Mud thrown up by a 210 mm wide track must be kept off the tail of the equipment box above it. The guard is held against the rear face of a steel bar, 280 mm wide, by three M6 screws in a row, at the centre and 100 mm to either side, with a clamping strip that covers 10 mm above and below the screws; it points rearward, 50° below the horizontal. The box's tail is 10 mm behind the screw line and the guard may stand out at most 50 mm behind the tail, where it meets stones, rubble and sunlight; 400 a year are needed.

A stiff guard here would be bent by the first knock against rubble, so it has to give way and spring back. I choose 5 mm EPDM rubber, which stands sunlight and rain and is stiff enough to hold its angle over a short reach.

It is 274 mm wide, 32 mm more than the track at each side. Below the screws it reaches 58 mm, of which 48 mm reach beyond the strip. At 50° this brings the lower edge about 31 mm behind the tail, inside the limit. The lower corners are rounded by 6 mm, so that they do not catch and start a tear.

The flap is a plain outline with three 6.6 mm holes. A steel-rule die cuts it from sheet in one stroke and costs little, where a mould would not pay for 400 a year.

The model, in CadQuery:

```python
"""Rear flap."""

import cadquery as cq

CLEAR = {3: 3.4, 4: 4.5, 5: 5.5, 6: 6.6, 8: 9, 10: 11, 12: 13}  # ISO 273
FLAP_W = 274
FLAP_SCREWS = [(-100, 0), (0, 0), (100, 0)]

width = FLAP_W
drop = 58
t = 5
corner = 6
hole = CLEAR[6]

result = (
    cq.Workplane("XY")
    .center(0, (10 - drop) / 2)
    .rect(width, drop + 10)
    .extrude(t)
    .edges("|Z and <Y")
    .fillet(corner)
    .cut(cq.Workplane("XY").pushPoints(FLAP_SCREWS).circle(hole / 2).extrude(t))
)
```
